The front end of a rover's telescoping frame carries the steering pin, the slide motor and the screw's thrust bearings. Datum: steering axis for y (rear positive), screw axis for z.

- Steering pin on a deck at z = 28: 50 mm flange, 16 mm pilot 3 long, M4 screws on a 26 mm square.
- Two pressed stop pins, 8 x 28, at y = ±29.45, standing 15 high; either takes 1,500 N, 12 above the deck.
- NEMA 23 motor, face at y = -58: 38.1 pilot, M4 on a 47.14 square.
- Coupling 20 mm across, y = -50 to -24; its rear set screw, at y = -30, is tightened from below.
- Two 608 bearings, y = 43 to 57, with circlip; a nut 15 across turns at y = 39 to 43. Thrust 450 N.
- Square tube 38.1 x 2 starts at y = 40; four M4 screws 12 from its end, at x = ±12, above and below.
- Three a year, outdoors.

I make this in one piece, because motor, coupling and bearings must share an axis. For three a year I mill it from 6061.

A 56 mm square flange, 13 mm thick, takes the motor. Behind it the body narrows to 44 mm, with its underside level with the tube. A 33.8 mm spigot, 25 mm long, enters the tube and takes the four screws.

The bearings go in from the spigot's end against a shoulder at y = 43. It narrows the 22 mm seat to 18 mm, which still passes the nut. Thrust gives 450 N / 126 mm² = 3.6 MPa there. The coupling turns in a 25 mm bore, and a 6 mm hole below reaches its set screw.

The stop pins sit 13 mm deep in the deck. At 1,500 N the peak pressure is 1,500 / (8 x 13) x (4 + 6 x 12 / 13) = 138 MPa, half of what 6061-T6 yields at. A deeper seat would soon meet the coupling's bore, 1.9 mm below the hole. I mill the hole's floor flat, because the point of a 7.8 mm drill, 2.3 mm long, would break through.

The model, in CadQuery:

```python
"""Head block. Front end of the spine: kingpin on top, slide motor in front, thrust bearings behind."""

import math
import cadquery as cq

PITCH = {2.5: 0.45, 3: 0.5, 4: 0.7, 5: 0.8, 6: 1, 8: 1.25}
LEAD = 0.5  # lead-in chamfer of seats and shaft ends
SEAT_PRESS = 0.01
ROD_PRESS = 0.03
YAW_RANGE = 30
BLOCK_NECK = 43
KING_FOOT = -69
KING_PILOT = 16
KING_SCREWS = 26
STOP_PIN = 8
STOP_PIN_SEAT = 13
STOP_PIN_Y = (BLOCK_NECK + STOP_PIN) / 2 / math.cos(math.radians(YAW_RANGE))
SPINE_Z = -97
DECK = KING_FOOT - SPINE_Z
SPINE = 38.1
SPIGOT = 33.8
SPIGOT_L = 25
SPIGOT_R = 2.5
SPIGOT_SCREW = 12
END_W = 44
END_L = 40
NEMA23_HOLES = 47.14
NEMA23_PILOT = 38.1
STEPPER_FACE = -58
HEAD_FLANGE = 13
HEAD_PLAN = [(DECK, STEPPER_FACE), (DECK, STEPPER_FACE + HEAD_FLANGE), (END_W / 2, -33), (END_W / 2, END_L)]
COUPLING_AT = -50
COUPLING_SCREWS = (6, 20)
COUPLING_ROOM = 25
ACCESS_D = 6
THRUST_BEARING, THRUST_AT, THRUST_LIP, THRUST_CLIP = (8, 22, 7), 43, 18, (23, 1)  # two 608, DIN 472 22


def both_sides(half):
    """An outline from its right half."""
    return half + [(-x, y) for x, y in reversed(half)]


def square(pitch):
    return [(x * pitch / 2, y * pitch / 2) for x, y in ((1, 1), (-1, 1), (-1, -1), (1, -1))]


def bore(body, plane, diameter, depth, lead=0, points=((0, 0),)):
    """A hole down from each point of the plane."""
    body = body.cut(cq.Workplane(plane).pushPoints(points).circle(diameter / 2).extrude(-depth))
    if lead:
        cone = cq.Solid.makeCone(diameter / 2, diameter / 2 + lead, lead, pnt=cq.Vector(0, 0, -lead))
        body = body.cut(cq.Workplane(plane).pushPoints(points).eachpoint(lambda loc: cone.moved(loc), True))
    return body


def drilled_for(size, depth):
    """How deep the tap drill goes for a blind thread."""
    return depth + 2 * PITCH[size]


def tapped(body, plane, size, depth, points):
    body = bore(body, plane, size, depth, points=points)
    return bore(body, plane, size - PITCH[size], drilled_for(size, depth), points=points)


def spigot(face):
    """The square plug that enters a spine tube, from y = face."""
    return (
        cq.Workplane("ZX", origin=(0, face, 0))
        .rect(SPIGOT, SPIGOT)
        .extrude(SPIGOT_L)
        .edges("|Y")
        .fillet(SPIGOT_R)
        .faces(">Y")
        .edges()
        .chamfer(1)
    )


def kingpin_seat(body):
    """Pilot, screws and the two yaw stop pins in the deck of an end block."""
    deck = cq.Plane.named("XY", origin=(0, 0, DECK))
    pins = [(0, -STOP_PIN_Y), (0, STOP_PIN_Y)]
    body = bore(body, deck, KING_PILOT, 3.5, LEAD)
    body = tapped(body, deck, 4, 10.5, square(KING_SCREWS))
    body = bore(body, deck, STOP_PIN - ROD_PRESS, STOP_PIN_SEAT, LEAD, pins)
    return bore(body, deck, STOP_PIN - 0.2, STOP_PIN_SEAT + 0.6, points=pins)


block = (
    cq.Workplane("XY")
    .polyline(both_sides(HEAD_PLAN))
    .close()
    .extrude(DECK, both=True)
    .edges("|Z")
    .filter(lambda e: abs(e.Center().y - HEAD_PLAN[2][1]) < 0.01)
    .fillet(8.5)
    .edges("|Z and <Y")
    .fillet(1)
)
block = block.cut(
    cq.Workplane("XY")
    .box(3 * DECK, 4 * END_L, DECK, centered=(True, False, False))
    .translate((0, STEPPER_FACE + HEAD_FLANGE, -SPINE / 2 - DECK))
)
block = block.union(spigot(END_L))
block = kingpin_seat(block)

front = cq.Plane.named("XZ", origin=(0, STEPPER_FACE, 0))
block = bore(block, front, NEMA23_PILOT, 2, LEAD)
block = bore(block, front, COUPLING_ROOM, END_L - 8 - STEPPER_FACE)
block = tapped(block, front, 4, 7.5, square(NEMA23_HOLES))

back = cq.Plane.named("ZX", origin=(0, END_L + SPIGOT_L, 0))
block = bore(block, back, THRUST_BEARING[1] - SEAT_PRESS, END_L + SPIGOT_L - THRUST_AT, LEAD)
block = bore(block, back, THRUST_LIP, SPIGOT_L + 8)

clip = cq.Plane.named("XZ", origin=(0, THRUST_AT + 2 * THRUST_BEARING[2], 0))
block = bore(block, clip, THRUST_CLIP[0], THRUST_CLIP[1] + 0.1)

access = cq.Plane(origin=(0, COUPLING_AT + COUPLING_SCREWS[1], -SPINE / 2), xDir=(1, 0, 0), normal=(0, 0, -1))
block = bore(block, access, ACCESS_D, SPINE / 2)

for s in (1, -1):
    side = cq.Plane(origin=(0, END_L + SPIGOT_SCREW, s * SPIGOT / 2), xDir=(1, 0, 0), normal=(0, 0, s))
    block = tapped(block, side, 4, 7.2, [(-SPIGOT_SCREW, 0), (SPIGOT_SCREW, 0)])

result = block
```
